- One of two swinging fingers that hold objects of 50 g, up to 50 mm wide. The datum is its pivot, 20 mm outside the gripper's middle plane.
- Pivot: a fixed sleeve 10.92 mm across and 5.1 mm long, between deck and cover. An O-ring in it drags on the finger.
- Drive: a 9-tooth gear, module 1.25, 20°, profile shift +0.3. Its centre is 13.7 mm behind the pivot and 7 mm inward. With the gripping faces parallel, one of the finger's teeth must point 15.7° outward from straight back.
- Gripping point: 96.5 mm ahead of the pivot, about 6 mm below the deck.
- With the faces parallel, 8.6 mm remain between them.
- Torque from the drive: 0.12 N m at most, which is 1.2 N at the gripping point. In normal use 0.55 N must hold the object by friction.
- Yearly: 150.

Gear, arm and pad are one print, so nothing can slip between drive and grip. The centre distance gives 15 teeth, and a thickness of 4.7 mm runs free under the cover.

The arm is a strip 9.6 mm wide. It cranks outward by 16.5 mm and comes back in at the pad, so wide objects have room behind the pads. A slot of 4.2 mm lightens it and leaves two edges of 2.7 mm. At the first bend 1.2 N × 80 mm = 96 N mm is a small load for PETG.

The pad is 25 mm long and 21.5 mm high and hangs below the strip, which puts its middle at the gripping height. Two pads at 0.55 N must carry 0.49 N, which takes a friction of 0.45. Bare PETG has about 0.3, carries only 0.33 N and would drop the object. So the pad must be dipped in clear rubber, for a friction of about 0.9, which carries 0.99 N.

It is printed top down, with the layers along the strip and the pad standing up. The bore is reamed to 11 mm to keep the play small.

CAD program (FreeCAD, mm):

```python
"""Right finger."""

import math
import FreeCAD as App
import Part
from FreeCAD import Vector

JAW_OPEN = 16.5                 # each jaw, out from where the pads are parallel
LEAD = 0.5                      # lead-in of bores and sockets
JAW_X, JAW_Y = -119, 20
GEAR_T = 4.7
JAW_BORE = 11
MODULE, PRESSURE, BACKLASH = 1.25, 20, 0.07
JAW_TEETH, JAW_TIP_R = 15, 10.6
IDLER_TEETH = 9
IDLER_SHIFT = 0.3
RACK_PITCH_Y = 7
RACK_FIRST_GAP = -127
FINGER_PATH = [(0, 0), (-17, 16.5), (-52, 16.5), (-79.3, -10.9)]
FINGER_W, FINGER_SLOT_W, FINGER_BEND_R, FINGER_HUB_R = 9.6, 4.2, 3, 9.5
PAD_FRONT, PAD_REAR, PAD_FACE, PAD_T, PAD_H, PAD_CHAMFER = -109, -84, -15.7, 3.6, 21.5, 3.5
PITCH = math.pi * MODULE
IDLER_R, JAW_R = MODULE * IDLER_TEETH / 2, MODULE * JAW_TEETH / 2
IDLER_Y = RACK_PITCH_Y + IDLER_R + IDLER_SHIFT * MODULE
IDLER_X = JAW_X + math.sqrt((IDLER_R + JAW_R + IDLER_SHIFT * MODULE) ** 2 - (JAW_Y - IDLER_Y) ** 2)
IDLER_PHASE = -90 + math.degrees((RACK_FIRST_GAP - IDLER_X) / IDLER_R)
MESH_ANGLE = math.degrees(math.atan2(JAW_Y - IDLER_Y, JAW_X - IDLER_X))
JAW_PHASE = MESH_ANGLE + 180 - (IDLER_PHASE - MESH_ANGLE) * IDLER_TEETH / JAW_TEETH + 180 / JAW_TEETH + JAW_OPEN


def hole_tool(d, depth, lead=LEAD):
    """A flat-bottomed hole with a lead-in, up from the origin."""
    return Part.makeCylinder(d / 2, depth).fuse(Part.makeCone(d / 2 + lead, d / 2, lead))


def spline(points):
    """A smooth curve through the points."""
    curve = Part.BSplineCurve()
    curve.interpolate(points)
    return curve


def gear(teeth, shift, tip_r, phase=0):
    """Involute spur gear with a tooth at the angle phase."""
    r, alpha = MODULE * teeth / 2, math.radians(PRESSURE)
    base, root = r * math.cos(alpha), r + MODULE * (shift - 1.25)
    half = (PITCH / 2 + 2 * shift * MODULE * math.tan(alpha) - BACKLASH) / (2 * r) + math.tan(alpha) - alpha
    roll = math.sqrt((tip_r / base) ** 2 - 1)
    flank = [(base * math.hypot(1, t), half - t + math.atan(t)) for t in (roll * k / 4 for k in range(5))]

    def polar(radius, angle):
        return Vector(radius * math.cos(angle), radius * math.sin(angle), 0)

    step = 2 * math.pi / teeth
    curves = []
    for mid in (math.radians(phase) + k * step for k in range(teeth)):
        rising, falling = ([polar(q, mid + s * a) for q, a in flank] for s in (-1, 1))
        curves += [
            Part.LineSegment(polar(root, mid - half), rising[0]),
            spline(rising),
            Part.Arc(rising[-1], polar(tip_r, mid), falling[-1]),
            spline(falling[::-1]),
            Part.LineSegment(falling[0], polar(root, mid + half)),
            Part.Arc(polar(root, mid + half), polar(root, mid + step / 2), polar(root, mid + step - half)),
        ]
    face = Part.Face(Part.Wire([c.toShape() for c in curves]))
    return face.extrude(Vector(0, 0, GEAR_T))


def band(width, bend_r):
    """A strip of this width along the finger, with its outer corners and its ends round."""
    half = width / 2
    path = [Vector(x, y, 0) for x, y in FINGER_PATH]
    along = [(b - a).normalize() for a, b in zip(path, path[1:])]
    across = [Vector(u.y, -u.x, 0) for u in along]
    shifts = [across[0] * half]
    shifts += [(a + b) * (half / (1 + a.dot(b))) for a, b in zip(across, across[1:])]
    shifts += [across[-1] * half]
    outer = [p + s for p, s in zip(path, shifts)]
    inner = [p - s for p, s in zip(path, shifts)]
    edges = Part.makePolygon(outer).Edges
    edges.append(Part.Arc(outer[-1], path[-1] + along[-1] * half, inner[-1]).toShape())
    edges += Part.makePolygon(inner[::-1]).Edges
    edges.append(Part.Arc(inner[0], path[0] - along[0] * half, outer[0]).toShape())
    strip = Part.Face(Part.Wire(edges)).extrude(Vector(0, 0, GEAR_T))
    knuckles = [e for e in strip.Edges
                if e.BoundBox.ZLength > GEAR_T / 2 and e.CenterOfMass.y > FINGER_PATH[1][1]]
    return strip.makeFillet(bend_r, knuckles)


pad_bottom = GEAR_T - PAD_H
finger = gear(JAW_TEETH, 0, JAW_TIP_R, JAW_PHASE).multiFuse([
    band(FINGER_W, FINGER_BEND_R),
    Part.makeBox(FINGER_PATH[-1][0] - PAD_REAR, PAD_T, GEAR_T, Vector(PAD_REAR, PAD_FACE, 0)),
]).removeSplitter()

# slot along the finger
slot = band(FINGER_SLOT_W, FINGER_BEND_R / 3).cut(Part.makeCylinder(FINGER_HUB_R, GEAR_T))
finger = finger.cut(slot)
finger = finger.cut(hole_tool(JAW_BORE, GEAR_T))

pad = Part.Face(Part.makePolygon([Vector(x, PAD_FACE, z) for x, z in (
    (PAD_FRONT + PAD_CHAMFER, pad_bottom),
    (PAD_REAR - PAD_CHAMFER, pad_bottom),
    (PAD_REAR, pad_bottom + PAD_CHAMFER),
    (PAD_REAR, GEAR_T),
    (PAD_FRONT + PAD_CHAMFER, GEAR_T),
    (PAD_FRONT, GEAR_T - PAD_CHAMFER),
    (PAD_FRONT, pad_bottom + PAD_CHAMFER),
    (PAD_FRONT + PAD_CHAMFER, pad_bottom),
)])).extrude(Vector(0, PAD_T, 0))

result = finger.fuse(pad).removeSplitter()
Part.show(result)
```
